- Purpose: a go gauge on an assembly bench. The operator slides a valve spool in by hand; one that is too thick must not enter.
- The largest spool that may pass measures 16.00 mm.
- It sits in an aluminium block, in a reamed hole of 22 mm, 76 mm deep and open at one side. Behind that, the hole narrows to 17 mm, and the spool may run on to 85 mm.
- The bore must keep its size to a few micrometres after it is fitted.
- Hardened spools pass through it up to 300 times a day, wet with oil.
- Hand force only.
- Twelve a year, one per bench.

Wear and size decide everything here. Hardened spools would soon widen a soft bore, so the bush is O1 tool steel: turned and reamed, hardened, then ground outside and inside to 16 mm.

A press fit would squeeze the 3 mm wall and close the ground bore by more than the brief allows. The outside is therefore 21.96 mm, 0.04 mm under the hole, and retaining compound fills the gap. The degreased bush slides in by hand and keeps its bore as ground.

It is 76 mm long and fills the hole, with its inner end against the step to 17 mm. That length also guides the spool straight, so that it doesn't jam by tilting. All edges are chamfered 1 mm, which leads the spool in.

The model, in build123d:

```python
"""Gauge bush. Hardened, and ground inside to the largest spool that may pass."""

from build123d import *

SPOOL_D = 16
GAUGE_BUSH = (22, 76)
GAUGE_BUSH_FIT = GAUGE_BUSH[0] - 0.04  # set in retaining compound, so that its bore stays as ground


def turned(*points, mode=Mode.ADD):
    """Revolves the outline of (radius, z) points about Z."""
    with BuildSketch(Plane.XZ) as section:
        Polygon(*points, align=None)
    revolve(section.sketch, Axis.Z, mode=mode)


def ring(outer, inner, z0, z1, edge=0.5):
    """A turned ring, or a disc if inner is 0, with its edges broken."""
    r, i = outer / 2, inner / 2
    hollow = [(i + edge, z1), (i, z1 - edge), (i, z0 + edge), (i + edge, z0)] if inner else [(0, z1), (0, z0)]
    turned((r - edge, z0), (r, z0 + edge), (r, z1 - edge), (r - edge, z1), *hollow)


with BuildPart() as bush:
    ring(GAUGE_BUSH_FIT, SPOOL_D, 0, GAUGE_BUSH[1], edge=1)

result = bush.part
```
